Background: a toy robot's right gauntlet and fist turn by hand on the elbow, and the fist holds accessories. The gauntlet is split lengthwise; this is the palm half. Distances in mm along the forearm from the middle of the cuff's mouth.
- The elbow's stem is 11.2 across, with an O-ring 9 × 1.5 in a groove whose floor is 9. A flange of 13.4 begins at 4.6. The elbow's own end, 23 across, reaches 0.8 into the cuff's mouth and turns there. The gauntlet has to run on the stem behind that flange, and stay where it is set.
- The back half has a socket of 3.7 at 21, 1 off the centre line, away from the thumb. A 2.2 × 9.5 screw comes through it, its head 2.2 behind the seam.
- Accessories weigh up to 15 g. Their peg's taper measures 5 across at the fist's middle, 28 along, and widens by 2 degrees a side toward the thumb; the tip stops 2 short of that middle. It leans 15 degrees, its thumb end toward the cuff. It must hold without a catch.
- Pull along the forearm: 67 N.
- The surface should look like polished metal.
- 100,000 a year.

A polished look on a light moulding points to metallised ABS, with 1.8 mm walls and a two-part mould.

The cuff's end wall, from 1.6 to 4.4 mm, runs on the stem behind its flange. Its bore is 11.45 mm, which leaves 1.225 mm for the 1.5 mm ring: a squeeze of 18%, and that friction holds the wrist. Against a pull the flange bears on about 38 mm² of the two halves together, or 1.8 MPa at 67 N.

The hole for the peg is split by the seam and has the peg's own taper, 0.08 mm under size. A taper of 2 degrees a side holds by itself, and if sizes vary the peg only seats deeper or less deep. Besides the shell, a thin rib inside the fist gives the peg a second seat.

One boss with a spigot takes the screw, in a pilot 8 mm deep for the 7.3 mm that arrives. Fingertips and thumb stand proud on this half, with gaps of 1 mm between the fingers, all drafted along the draw. A fuller thumb, 13 mm out from the seam, would be solid and up to about 5 mm thick on a wall of 1.8 mm: it would sink, and a metallised face shows every sink. So the thumb stands only 0.9 mm proud of the fist, like the fingertips, which leaves 2.7 mm. Being no higher than they are, it keeps about 0.9 mm clear of the nearest one, or the two would run together.

CAD program (CadQuery, mm):

```python
"""Forearm palm."""

import math
import cadquery as cq


def slope(angle):
    return math.tan(math.radians(angle))


WALL = 1.8
RIB = 1.2
DRAFT, RIB_DRAFT = 1.2, 0.6
SEAM = 0.01
SPANS = 14
PILOT_D = 1.75
BOSS_D = 4.4
SPIGOT_D, SPIGOT_H = 3.6, 0.8
STEM_D = 11.2
CUFF_WALL = (1.6, 4.4)
FOREARM = [(0, 14.6, -14.6, 14.6, 2.1), (4.5, 14.4, -14.4, 14.4, 2.1), (11, 11.8, -12, 12, 2.1), (17, 8.8, -9.2, 9.2, 2.3), (21, 9.8, -10.8, 10.8, 3), (29.5, 11.6, -13.5, 13.5, 4.3), (37, 9.8, -11.5, 11.5, 4)]
FIST_SCREW, GRIP_Z, GRIP_TILT = (1, 21), 28, 15
GRIP_D, GRIP_TAPER = 5, 2  # a self-holding taper, in the middle of the fist; the peg seats deeper or less as the sizes vary
GRIP = 0.08
UPRIGHT_X = cq.Plane(origin=(0, 0, 0), xDir=(0, 0, 1), normal=(-1, 0, 0))  # rows rise; the halves are left and right


def rect(u0, u1, v0, v1):
    return [(u0, v0), (u1, v0), (u1, v1), (u0, v1)]


def contour(corners, x, r=0, inset=0):
    """A closed wire across X at x through counterclockwise corners (y, z), set in by inset."""
    points = [cq.Vector(x, y, z) for y, z in corners]
    runs = []
    for k, corner in enumerate(points):
        come = (corner - points[k - 1]).normalized()
        go = (points[(k + 1) % len(points)] - corner).normalized()
        bend = math.atan2(come.cross(go).x, come.dot(go))
        left = cq.Vector(0, -(come + go).z, (come + go).y).normalized()
        point = corner + left * (inset / math.cos(bend / 2))
        if r:
            radius = max(r - inset, 0.1)
            back = radius * math.tan(bend / 2)
            runs.append([point - come * back, point + left * (radius / math.cos(bend / 2) - radius), point + go * back])
        else:
            runs.append([point])
    if not r:
        return cq.Wire.makePolygon([run[0] for run in runs], close=True)
    edges = []
    for run, after in zip(runs, runs[1:] + runs[:1]):
        edges += [cq.Edge.makeThreePointArc(*run), cq.Edge.makeLine(run[-1], after[0])]
    return cq.Wire.assembleEdges(edges)


def prism(corners, a, b, draft, r=0):
    """An outline extruded along X from a to b, narrowing by draft."""
    return cq.Solid.makeLoft([contour(corners, a, r), contour(corners, b, r, abs(b - a) * slope(draft))], True)


def rod(d, at, a, b, draft):
    """A round pin or hole against X from a down to b, d across at a, narrowing by draft."""
    return cq.Solid.makeCone(d / 2, d / 2 - (a - b) * slope(draft), a - b, cq.Vector(a, *at), cq.Vector(-1, 0, 0))


def half_outline(x, y0, y1, high, n, lean_by, tilt):
    """Half an outline across X at x: y0 to y1 wide at the parting, as high as high. n: 2 an ellipse, 6 nearly square."""
    y, half = (y0 + y1) / 2, (y1 - y0) / 2
    lean = min(lean_by * high, 0.6 * half)
    fine = []
    for k in range(401):
        t = k * math.pi / 400
        rise = abs(math.sin(t)) ** (2 / n) if 0 < k < 400 else 0
        across = math.copysign(abs(math.cos(t)) ** (2 / n), math.cos(t))
        fine.append(cq.Vector(x - tilt * high * rise, y + (half - lean * rise) * across, high * rise))
    run = [0]
    for a, b in zip(fine, fine[1:]):
        run.append(run[-1] + (b - a).Length)
    points = [fine[0]]
    for k in range(1, SPANS):
        s = run[-1] * k / SPANS
        i = sum(d <= s for d in run) - 1
        points.append(fine[i] + (fine[i + 1] - fine[i]) * ((s - run[i]) / (run[i + 1] - run[i])))
    points.append(fine[-1])
    ways = [cq.Vector(-way * tilt * high, -lean, way * high).normalized() * (run[-1] / SPANS) for way in (1, -1)]
    curve = cq.Edge.makeSpline(points, tangents=ways, parameters=[float(k) for k in range(SPANS + 1)], scale=False)
    return cq.Wire.assembleEdges([curve, cq.Edge.makeLine(fine[-1], fine[0])])


def rounded(row, depth):
    """Rows that close an end over depth: flat, with an edge of that radius."""
    x, y0, y1, high, n = row
    out = []
    for f in (0.2, 0.3, 0.4, 0.5, 0.6, 0.7, 0.8, 0.87, 0.93, 0.97, 0.99, 1):
        edge = abs(depth) * (1 - f)
        out.append((x + depth * (1 - math.sqrt(1 - f * f)), y0 + edge, y1 - edge, high - edge, n))
    return out


def even(rows, count):
    """Rows at even steps, on curves that pass through the given ones and never overshoot them."""
    steps = [math.hypot(b[0] - a[0], max(abs(v - u) for u, v in zip(a[1:4], b[1:4]))) for a, b in zip(rows, rows[1:])]
    rates = [[(v - u) / h for u, v in zip(a, b)] for a, b, h in zip(rows, rows[1:], steps)]
    slopes = [rates[0], *([2 * p * q / (p + q) if p * q > 0 else 0 for p, q in zip(a, b)] for a, b in zip(rates, rates[1:])), rates[-1]]
    out = []
    for i in range(count):
        s, k = i * sum(steps) / (count - 1), 0
        while k < len(steps) - 1 and s > steps[k]:
            s, k = s - steps[k], k + 1
        t, h = s / steps[k], steps[k]
        out.append([(1 + 2 * t) * (1 - t) ** 2 * a + t * (1 - t) ** 2 * h * p + t * t * (3 - 2 * t) * b + t * t * (t - 1) * h * q for a, b, p, q in zip(rows[k], rows[k + 1], slopes[k], slopes[k + 1])])
    return out


def laid(rows, wall, start, end, count):
    """The rows set in by wall, with their ends closed."""
    def rate(k, i):
        before, after = rows[max(k - 1, 0)], rows[min(k + 1, len(rows) - 1)]
        return (after[i] - before[i]) / (after[0] - before[0])

    inner = [(r[0], *(r[i] + wall * math.hypot(1, rate(k, i)) * (1 if i == 1 else -1) for i in (1, 2, 3)), r[4]) for k, r in enumerate(rows)]
    for way, depth in ((1, start), (-1, end)):
        first, *rest = inner[::way]
        first = (first[0] + way * wall, *first[1:])
        inner = (rounded(first, way * max(depth - wall, 1)) + rest)[::way]
    return even(inner, count)


def body(rows, wall, start, end, count):
    """Half of a smooth solid along X through rows (x, y0, y1, high, n), above the parting z = 0, with draft all round.
    start, end: the edge radii of the flat ends. With wall: the room inside; a negative wall gives a raised skin."""
    rows = laid(rows, wall, start, end, count)
    near = [(rows[max(k - 1, 0)], rows[min(k + 1, count - 1)]) for k in range(count)]
    steep = [min(math.hypot(1, max(abs(b[1] - a[1]), abs(b[2] - a[2])) / (b[0] - a[0])), 4) for a, b in near]
    fan = [2 * (r[0] - rows[0][0]) / (rows[-1][0] - rows[0][0]) - 1 for r in rows]
    whole = cq.Solid.makeLoft([half_outline(*r, slope(DRAFT) * s, slope(DRAFT) * f) for r, s, f in zip(rows, steep, fan)])
    if wall > 0:
        return whole
    beyond = cq.Workplane("XY", origin=(0, 0, SEAM)).box(600, 600, 300, centered=(True, True, False))
    return cq.Workplane(obj=whole).intersect(beyond).val()


def forearm_form(wall=0):
    rows = [(z, back, front, half, n) for z, half, back, front, n in FOREARM]
    return cq.Workplane(obj=body(rows, wall, 2, 4, 26).moved(cq.Location(UPRIGHT_X)))


GRIP_AT = cq.Location((0, 0, GRIP_Z), (1, 0, 0), GRIP_TILT)  # the hole in the fist runs along -y


def forearm_half():
    """Half of the right gauntlet with its fist, from the middle of the cuff."""
    forearm = forearm_form()

    # the gaps between the fingers
    room = forearm_form(0.6)
    for y in (-6, 0, 6):
        gap = cq.Workplane(obj=prism(rect(y - 0.5, y + 0.5, 33.5, 45), 1, -15, -RIB_DRAFT))
        forearm = forearm.cut(gap.cut(room))

    # the fingertips and the thumb
    skin = forearm_form(-0.9)
    for y in (-3, 3, 9):
        forearm = forearm.union(skin.intersect(cq.Workplane(obj=prism(rect(y - 2.3, y + 2.3, 26.5, 33), -5, -15, DRAFT, 1.8))))
    thumb = prism([(-10, 21), (-5, 22), (-5, 29.5), (-9, 32.5)], -5, -13, 10, 2)  # a prouder thumb would sink
    forearm = forearm.union(skin.intersect(cq.Workplane(obj=thumb)))

    # hollowed round the cuff's wall, which the screw closes on the stem's O-ring
    wall = prism(rect(-20, 20, -1, CUFF_WALL[1]), 1, -20, -RIB_DRAFT)
    rib = prism(rect(-6, -6 + RIB, -5, 5), 1, -20, -RIB_DRAFT).moved(GRIP_AT)
    boss = rod(BOSS_D, FIST_SCREW, 1, -45, -RIB_DRAFT)
    forearm = forearm.cut(forearm_form(WALL).cut(wall).cut(rib).cut(boss))

    # the cuff's mouth, the bore that turns on the elbow's stem, and the hole in the fist for an accessory's peg
    floor = CUFF_WALL[0]
    mouth = (
        cq.Workplane("XZ")
        .polyline([(0, -1), (12.3, -1), (12, floor - 0.2), (0, floor + 0.1)])
        .close()
        .revolve(360, (0, 0, 0), (0, 1, 0))
    )
    bearing = cq.Workplane("XY").circle((STEM_D + 0.25) / 2).extrude(CUFF_WALL[1] + 1)
    peg_r = (GRIP_D - GRIP) / 2
    peg = cq.Solid.makeCone(peg_r, peg_r + 20 * slope(GRIP_TAPER), 20).moved(GRIP_AT * cq.Location((0, 0, 0), (1, 0, 0), 90))
    forearm = forearm.cut(mouth).cut(bearing).cut(peg)

    # the chamfered end of the boss that pilots it in the other half
    spigot = (
        cq.Workplane("YZ", origin=(-0.5, *FIST_SCREW))
        .circle(SPIGOT_D / 2)
        .extrude(0.5 + SPIGOT_H)
        .faces(">X")
        .chamfer(0.2)
    )
    # the tapered hole for a thread-forming screw
    pilot = rod(PILOT_D + 0.05, FIST_SCREW, 2, -8, RIB_DRAFT)
    return forearm.union(spigot).cut(pilot)


result = forearm_half()
```
